- Sealed housing of a tilting camera in wet surroundings.
- Datum: tilt axis (y aft, z up) and middle plane.
- Tilt pins on flat sides 15 mm out: 5 mm spigots, 2 deep; M2 screws at y ±4, z −5.5.
- CCD head: 17 mm, 24.5 long, from y −8, z 5.5; clamped and clocked from below.
- Lamp board, 26 x 22 mm, ahead of it, with two wires to the rear.
- Faceplate on y −15.5: plug 26.9 x 22.9 mm round the lens; M2 at z 19.5.
- Back on y 40: 26 mm sealing plug, z 9.5; M2 at ±12, z −1.5. Wire splices need the room ahead of it.
- Fixed pads, 11 mm or more off the middle, top at z −17.5, edges at y −0.5 and 10.2: the body must stop on them at 45° down and 35° up.
- 4 a year.

The housing must seal at both ends and hold head and tilt axis true to each other, so I mill it from one block of 304. It is 30 mm wide with a round top, 55.5 mm long.

Three rooms follow one another: 27 x 23 mm for the lamps, 7.5 mm deep; a 17 mm bore for the head; and a 26 mm chamber, 23.5 mm long, for the splices and the back's plug. The chamber's walls are 2 mm. A 3.2 mm hole beside the head passes the lamp wires, and an M3 set screw from below clamps the head. Its hole opens into the sealed rooms, so the screw is set in medium thread-locker, which seals it.

The underside lies 8.5 mm below the tilt axis, which brings it onto the pads' rear edge at 35° up. Looking down, that height would only stop at 59°. So a collar round the front 8 mm reaches 12 mm below the axis and meets the front edge at 45°. It also stands 1.2 mm proud at the sides, where the lamp room leaves only 1.5 mm of wall.

The model, in OpenSCAD:

```openscad
// Camera body, with y aft and z up; the tilt axis, the brief's datum, lies at y 3.5, z 56.5.

$fn = 96;
eps = 0.01;

RIGHT = 1;
LEFT = -1;
SIDES = [RIGHT, LEFT];
// rotations that turn z to the way a hole runs
AFT = [-90, 0, 0];
FORWARD = [90, 0, 0];
UP = [0, 0, 0];
PITCH = 0.4;  // M2, ISO 261 coarse
LEAD_IN = 0.3;
TILT_Y = 3.5;
TILT_Z = 56.5;
TRUNNION_SCREWS = [[-0.5, 51], [7.5, 51]];
BODY_HALF = 15;
BODY_LOW = 48;
ARCH_Z = 66;
LENS_Z = 62;
BODY_FRONT = -12;
COLLAR_REAR = -4;
BODY_REAR = 43.5;
COLLAR = 1.2;
COLLAR_LOW = 44.5;
LAMP_ROOM = [27, 23];
LAMP_FLOOR = -4.5;
FACE_SCREW_Z = 76;
HEAD_D = 17;
HEAD_REAR = 20;
CHAMBER_D = 26;
LAMP_WAY = [-10, 68];
BACK_SCREWS = [[-12, 55], [12, 55]];
HEAD_SCREW_Y = 15;

module frame(a0, b0, a1, b1, radius) {
    translate([a0 + radius, b0 + radius])
        offset(r = radius)
            square([a1 - a0 - 2 * radius, b1 - b0 - 2 * radius]);
}

// A round top about centre, on straight sides.
module arch(half, low, centre, radius) {
    hull() {
        frame(-half, low, half, centre, radius);
        translate([0, centre]) circle(r = half);
    }
}

// Extrudes a shape, drawn in (x, z), along y.
module prism(start, end) {
    translate([0, end, 0])
        rotate([90, 0, 0])
            linear_extrude(height = end - start)
                children();
}

// Holes that run along way from places; steps are [diameter, depth] from the mouth down.
module holes(places, way, steps) {
    last = steps[len(steps) - 1];
    section = concat(
        [[0, -eps], [steps[0][0] / 2, -eps]],
        [for (step = steps) [step[0] / 2, step[1]]],
        last[0] > 0 ? [[0, last[1]]] : []
    );
    for (place = places)
        translate(place)
            rotate(way)
                rotate_extrude()
                    polygon(section);
}

function drill_point(d, depth) = [[d, depth], [0, depth + d / 2 / tan(70)]];

module drilled(places, way, d, depth) {
    holes(places, way, [[d, 0], [d, depth]]);
}

// Reamed or bored, with a lead-in.
module seats(places, way, d, depth, blind = false) {
    holes(places, way, concat(
        [[d + 2 * LEAD_IN, 0], [d, LEAD_IN]],
        blind ? drill_point(d, depth) : [[d, depth]]
    ));
}

// Blind, for a screw that goes in so far.
module tapped(places, way, d, engaged) {
    thread = engaged + 1.75 * PITCH;
    core = d - PITCH;
    holes(places, way, concat(
        [[d, 0], [d, thread], [core, thread]],
        drill_point(core, thread + 1.75 * PITCH)
    ));
}

module lamp_room(width, height, radius) {
    frame(-width / 2, LENS_Z - height / 2, width / 2, LENS_Z + height / 2, radius);
}

difference() {
    union() {
        prism(BODY_FRONT, BODY_REAR) arch(BODY_HALF, BODY_LOW, ARCH_Z, 1);
        prism(BODY_FRONT, COLLAR_REAR) arch(BODY_HALF + COLLAR, COLLAR_LOW, ARCH_Z, 1);
    }
    tapped([[0, BODY_FRONT, FACE_SCREW_Z]], AFT, 2, 4);

    // rooms for the lamps, the CCD head and the splices
    prism(BODY_FRONT - eps, LAMP_FLOOR) lamp_room(LAMP_ROOM[0], LAMP_ROOM[1], 4);
    seats([[0, LAMP_FLOOR, LENS_Z]], AFT, HEAD_D, HEAD_REAR - LAMP_FLOOR + eps);
    seats([[0, BODY_REAR, ARCH_Z]], FORWARD, CHAMBER_D, BODY_REAR - HEAD_REAR);
    drilled([[LAMP_WAY[0], LAMP_FLOOR, LAMP_WAY[1]]], AFT, 3.2, HEAD_REAR - LAMP_FLOOR + eps);
    drilled([[0, HEAD_SCREW_Y, BODY_LOW]], UP, 3, LENS_Z - BODY_LOW);
    tapped([for (p = BACK_SCREWS) [p[0], BODY_REAR, p[1]]], FORWARD, 2, 4.5);

    for (side = SIDES) {
        inward = [0, -90 * side, 0];
        seats([[side * BODY_HALF, TILT_Y, TILT_Z]], inward, 5, 2.8, blind = true);
        tapped([for (p = TRUNNION_SCREWS) [side * BODY_HALF, p[0], p[1]]], inward, 2, 4.5);
    }
}
```
